A thin ASA side panel of a drone's body has to be held to the frame at its rear by this part, which is fixed to the panel and slides in sideways with it between two aluminium plates 46 mm apart. One M4 screw comes from above and one from below on the same upright axis, and the panel's flat inner face stands 21 mm outboard of that axis. The panel comes off for service, so the threads must last; loads are only wind and handling, and 240 are needed a year.

The block needs a broad face to bond to the panel, two lasting threads, and a height that just slides between the plates. A flat profile gives all three, so I cut it from 12 mm ABS sheet and drill the ends. ABS bonds well to ASA.

It is 45.8 mm high, within 0.1 mm either way, and 26.9 mm deep. A height of 46 mm would equal the gap between the plates and leave no play for sliding in, and a block cut slightly over size would jam. At 45.8 mm the play is 0.1 to 0.3 mm, and the two screws then draw the plates onto the block. It reaches 20.9 mm from the screw axis, which leaves 0.1 mm for adhesive at the panel. The bonded face is 12 mm wide and runs the full height apart from its 3 mm corner radii.

Plastic threads would wear, so a 5 mm hole, 9 mm deep, in each end takes an M4 insert 6 mm long. A window of 10.9 by 21.8 mm lightens the middle. It leaves 8 mm at the sides and 12 mm at the ends, so the insert holes stop 3 mm short of it.

The part in build123d (millimetres):

```python
"""Panel block."""

from functools import cache
from build123d import *

GLUE_LINE = 0.1
ARM_H = 46
WALL = 2
SKIRT = -42
SIDE = [(146, SKIRT), (146, 22), (141, 48), (141, 60), (132, 113), (132, 123)]
SHOULDER_Y = 189
BLOCK_Y = 123
BLOCK_T = 12
BLOCK_H = ARM_H - 0.2  # play to slide in between floor and deck; cut within 0.1 either way
BLOCK_RIM = 8
INSERT_HOLE, INSERT_L = 5, 6


def facing(origin, normal, x_dir=None):
    """A place whose z axis is the normal."""
    return Location(Plane(origin=origin, x_dir=x_dir, z_dir=normal))


def outline(points, radius=0, only=None):
    """A polygon; its corners, or only the listed ones, are rounded."""
    face = Face(Wire.make_polygon(points))
    corners = [v for v in face.vertices() if only is None or any((Vector(v) - Vector(p)).length < 0.01 for p in only)]
    face = face.fillet_2d(radius, corners) if radius else face
    return -face if face.normal_at().Z < 0 else face


def bore(diameter, depth, mode=Mode.SUBTRACT):
    """A flat-bottomed hole below each current location."""
    Cylinder(diameter / 2, depth, align=(Align.CENTER, Align.CENTER, Align.MAX), mode=mode)


def edge_seat(x, y, way):
    return facing((x, y, 0), (0, way, 0))


def mirrored(half):
    return half + [(x, -y) for x, y in half[::-1]]


BLOCK_REACH, SHOULDER_REACH = [y - WALL - GLUE_LINE - BLOCK_Y for y in (SIDE[0][0], SHOULDER_Y)]
BLOCK_ENDS, BLOCK_DRILL = [edge_seat(0, way * BLOCK_H / 2, way) for way in (1, -1)], INSERT_L + 3


def bonded_block(*outer):
    """Bonded to a side panel, and screwed between floor and deck. Drawn flat: x outboard from its inserts, y up."""
    with BuildPart() as piece:
        with BuildSketch():
            add(outline(mirrored([(-BLOCK_T / 2, BLOCK_H / 2), *outer]), 3))
            with Locations((BLOCK_RIM - BLOCK_T / 2, 0)):
                RectangleRounded(outer[-1][0] + BLOCK_T / 2 - 2 * BLOCK_RIM, BLOCK_H - 3 * BLOCK_RIM, 3, align=(Align.MIN, Align.CENTER), mode=Mode.SUBTRACT)
        extrude(amount=BLOCK_T / 2, both=True)
        with Locations(*BLOCK_ENDS):
            bore(INSERT_HOLE, BLOCK_DRILL)
    return piece.part


@cache
def make_panel_block():
    return bonded_block((BLOCK_REACH, BLOCK_H / 2))


result = make_panel_block()
```
